A high-voltage winding is cast in resin under vacuum. Something must hold the wire off the mould's core while the resin flows in, and it stays in the casting.

- The mould core is an oblong 303 wide and 567 long in plan. Its flat sides are 328 long, the corners have a radius of 93.5 and the bowed ends 171.5.
- The mould is 690 high inside, with a flat floor.
- The winding is 626 high and is wound directly on this part. Its lower end must sit 24 above the floor.
- The resin must reach the wire everywhere, and the bore must not crack as the coil warms and cools.
- The bore faces earthed and low-voltage parts across an air gap, at a 75 kV impulse.

900 a year.

The layer has to be a spacer, a path for resin and a reinforcement at once. Open glass mesh does all three. It is wound tight on the mould's core, so it takes the core's oblong shape and cannot shift.

It is built up to 4 mm. Once soaked, that is the wall between wire and bore, and the glass in it keeps the resin from cracking where it is thin.

The mesh runs the mould's full 690 height, although the winding is only 626 high. Standing on the floor, it gives the winder a fixed edge from which to set the first turn at 24. It also reinforces the bore beyond both ends of the winding.

The model, in CadQuery:

```python
"""HV inner mesh. z = 0 is the winding's middle, 337 above the mould's floor."""

from math import sqrt
import cadquery as cq

COIL_MID, COIL_H = 602, 690
RESIN_HEAD = 16  # the coils have this much more insulation on top, where the LV bars pass over them
WINDING_MID = COIL_MID - RESIN_HEAD / 2  # the middle of both windings, of the terminals and of the taps
OBLONG_X, OBLONG_Y, OBLONG_R = 58, 164, 78
ARC_Y = OBLONG_Y - sqrt(OBLONG_R**2 - OBLONG_X**2)
LV_IN = 18
INNER_TUBE_T = 2
WRAP_T = 1
INNER_PACK, LV_DUCT, OUTER_PACK = 7.5, 16, 15
FOIL_IN = LV_IN + INNER_TUBE_T
DUCT_IN = FOIL_IN + INNER_PACK
DUCT_OUT = DUCT_IN + LV_DUCT
FOIL_OUT = DUCT_OUT + OUTER_PACK
LV_OUT = FOIL_OUT + WRAP_T
SPACER_T = LV_DUCT
CYLINDER_IN, CYLINDER_T = LV_OUT + SPACER_T, 2
HV_IN = CYLINDER_IN + CYLINDER_T + SPACER_T
WINDING_IN = HV_IN + 4


def oblong(plan, distance):
    """The plan of the coil layer at that distance from the oblong."""
    side = OBLONG_X + distance
    x = OBLONG_X * (1 + distance / OBLONG_R)
    y = OBLONG_Y + (OBLONG_Y - ARC_Y) * distance / OBLONG_R
    return (
        plan.moveTo(side, -OBLONG_Y)
        .lineTo(side, OBLONG_Y)
        .tangentArcPoint((x, y), relative=False)
        .tangentArcPoint((-x, y), relative=False)
        .tangentArcPoint((-side, OBLONG_Y), relative=False)
        .lineTo(-side, -OBLONG_Y)
        .tangentArcPoint((-x, -y), relative=False)
        .tangentArcPoint((x, -y), relative=False)
        .tangentArcPoint((side, -OBLONG_Y), relative=False)
        .close()
    )


# Open glass mesh, wound tight on the mould's core and standing on its floor: it locates the sections that are wound on it, and the resin soaks through it
floor = cq.Workplane("XY", origin=(0, 0, COIL_MID - WINDING_MID - COIL_H / 2))
core = oblong(floor, HV_IN).extrude(COIL_H)
mesh = oblong(floor, WINDING_IN).extrude(COIL_H).cut(core)

result = mesh
```
